Job: carry a free-running front wheel on a steering knuckle.

All distances run outward from the mounting face, which is the outside of a 4.8 mm brake plate. The plate has a 30.3 mm hole on the axis. Behind that plate the knuckle has a 30 mm bore, 5 mm deep, for centring. Four M8 cap screws pass through into the knuckle, 22 mm fore and aft and 14 mm up and down from the axis.

Two 6204 bearings, 20 mm bore and 14 mm wide, sit with their inner rings standing still. The first starts at 25 mm, and a 20 mm spacer separates them. A 3 mm washer and an M16 lock nut, 19.6 mm high, clamp the stack. The turning hub begins at 21 mm. A cap closes the room at 116 mm.

At the wheel's middle, 50.5 mm out, expect 1,650 N upward. Add 400 N sideways at the tread, 210 mm below the axis.

Spray and dust. 400 a year.

The bending stress peaks where the 20 mm journal meets its shoulder: 1,650 x 25.5 + 400 x 210 = 126 N m, or 161 MPa over 785 mm³. C45 bar takes that without heat treatment, but the sum leaves out the notch, and in a sharp corner a fatigue crack could start. So that corner has a 0.8 mm radius, ground with the journal; the bearing's own 1 mm corner clears it. In fatigue, such a radius still raises the stress about 1.8 times. When the side load changes direction, the moment swings from 126 to 42 - 84 = -42 N m, which is 84 N m or 107 MPa each way from its middle. At the radius that makes 107 x 1.8 = 193 MPa, and untreated C45 stands about 230 MPa. The part is round, so it is turned, with the journal ground and the surface blackened.

The journal is 19.99 mm, a sliding fit, because the inner rings stand still and should come off by hand. It ends 1 mm short of the bearing stack, so the nut clamps the rings and not the step. The M16 thread runs to 99 mm, past the nut.

A 27 mm shoulder sets the first bearing at 25 mm. It widens in a cone at the flange, where a sharp corner would sit.

The flange is 69 mm across and 8 mm thick. With 8 mm screw heads it ends at 16 mm, 5 mm short of the hub. A 29.96 mm pilot passes the brake plate and enters the knuckle by 4 mm.

The model, in CadQuery:

```python
"""Stub axle."""

import cadquery as cq

SIDES = (-1, 1)  # up and down from the axis
ENDS = (-1, 1)  # rear, front
PLATE = 4.76
CLEAR = {3: 3.4, 4: 4.5, 5: 5.5, 6: 6.6, 8: 9, 10: 11}  # clearance holes
LEAD_IN = 0.5  # chamfer on bores and shaft ends
HUB_Y = 293
BEARING_BORE = 20
BEARING_W = 14
BEARING_FROM = 4
BEARING_GAP = 20
STUB_JOURNAL_D = BEARING_BORE - 0.01
STUB_CORNER_R = 0.8  # where the journal meets its shoulder; clears the bearing's own 1 mm corner
STUB_FLANGE_D, STUB_FLANGE, STUB_PILOT_D, STUB_PILOT, STUB_SHOULDER_D, STUB_END_Y = 69, 8, 30, 4, 27, 371
STUB_BOLTS = [(i * 22, j * 14) for i in ENDS for j in SIDES]
KINGPIN_Y = 245
KNUCKLE_W = 44.45
FACE_Y = KINGPIN_Y + KNUCKLE_W / 2  # the face that takes caliper plate and stub axle


def half_section(points):
    """Radius and height of a round piece, to be revolved about Z."""
    return cq.Workplane("XZ").polyline(points).close()


STUB_Y = FACE_Y + PLATE
STUB_SEAT = HUB_Y + BEARING_FROM - STUB_Y
STUB_THREAD_FROM = STUB_SEAT + 2 * BEARING_W + BEARING_GAP - 1
STUB_L = STUB_END_Y - STUB_Y

pilot, back, seat, flange = STUB_PILOT_D / 2 - 0.02, -PLATE - STUB_PILOT, STUB_JOURNAL_D / 2, STUB_FLANGE_D / 2
stub = half_section([
    (0, back), (pilot - LEAD_IN, back), (pilot, back + LEAD_IN), (pilot, 0),
    (flange, 0), (flange, STUB_FLANGE - LEAD_IN), (flange - LEAD_IN, STUB_FLANGE),
    (STUB_SHOULDER_D / 2 + 2, STUB_FLANGE), (STUB_SHOULDER_D / 2, STUB_FLANGE + 2), (STUB_SHOULDER_D / 2, STUB_SEAT),
    (seat, STUB_SEAT), (seat, STUB_THREAD_FROM - LEAD_IN), (seat - LEAD_IN, STUB_THREAD_FROM),
    (8, STUB_THREAD_FROM), (8, STUB_L - 1.4), (6.6, STUB_L), (0, STUB_L),
]).revolve(360, (0, 0), (0, 1))
stub = (
    stub.edges("%CIRCLE")
    .filter(lambda e: abs(e.Center().z - STUB_SEAT) < 0.01 and abs(e.radius() - seat) < 0.01)
    .fillet(STUB_CORNER_R)  # the bending stress peaks here
)
bolt_holes = cq.Workplane("XY").pushPoints(STUB_BOLTS).circle(CLEAR[8] / 2).extrude(STUB_FLANGE)

result = stub.cut(bolt_holes)
```
